- Shuts one end of an air hood over a vacuum pump, so that warm air leaves through the floor and not into the electronics bay.
- Datum: floor level, on the hood's centre line.
- The hood is 2 mm aluminium sheet folded to a top hat: 270 mm wide outside, its top at 250 mm, its upper bends 4 mm in outer radius.
- The hood's side flanges lie on two beams. The beams' inner faces are at ±130 mm and their tops at 80 mm.
- The end must also close the space between the beams, down to the floor.
- It comes out upwards together with the hood. The beams may be a few millimetres out of place.
- Load: fan pressure only. Air about 20 K over the surroundings.
- 120 a year.

Fan pressure is small, so the sheet only has to match the hood and weld to it. It is 2 mm 5052, the hood's own kind of metal and thickness, laser-cut flat with no bend.

The upper part is 270 mm wide and ends flush with the hood's outside, with 4 mm corners that follow its bends. Below 82 mm it narrows to a tongue of 252 mm, which hangs between the beams. The step lies level with the top of the hood's flanges, so it clears them.

The tongue has 4 mm of play to each beam, because the beams are welded in place and the hood must still lift out. It ends 2 mm above the floor, so the hood rests on its flanges and not on this edge. The little air that escapes through these gaps is accepted.

CAD program (build123d, mm):

```python
"""Hood end, drawn flat: x across from the hood's centre line, y up from the ground. Floor level is at y = 210."""

from build123d import *

TOP = Plane.XY
FLOOR = 195
FLOOR_THICK = 15
FLOOR_TOP = FLOOR + FLOOR_THICK
BEAM = (80, 5)
BEAM_AT = 170
PANEL = 2
WELD_PLAY = 4  # between the tongue and each beam, as the beams are welded in place
HOOD_HALF = 134
HOOD_TOP = 460


def shape(points, plane=TOP, radius=0):
    """A sketch through the points, its corners rounded."""
    with BuildSketch(plane) as sketch:
        area = sum(a[0] * b[1] - a[1] * b[0] for a, b in zip(points, [*points[1:], points[0]]))
        Polygon(*(points if area > 0 else points[::-1]), align=None)
        if radius:
            fillet(sketch.vertices(), radius)
    return sketch.sketch


BEAM_TOP = FLOOR_TOP + BEAM[0]


def hood_end_outline():
    between, across = BEAM_AT - BEAM[0] / 2 - WELD_PLAY, HOOD_HALF + PANEL / 2
    half = [(between, FLOOR_TOP + 2), (between, BEAM_TOP + PANEL), (across, BEAM_TOP + PANEL), (across, HOOD_TOP)]
    return shape(half + [(-x, z) for x, z in half[::-1]], radius=2 * PANEL)


sketch = hood_end_outline()
thick = PANEL

with BuildPart() as plate:
    extrude(sketch, amount=thick)

result = plate.part
```
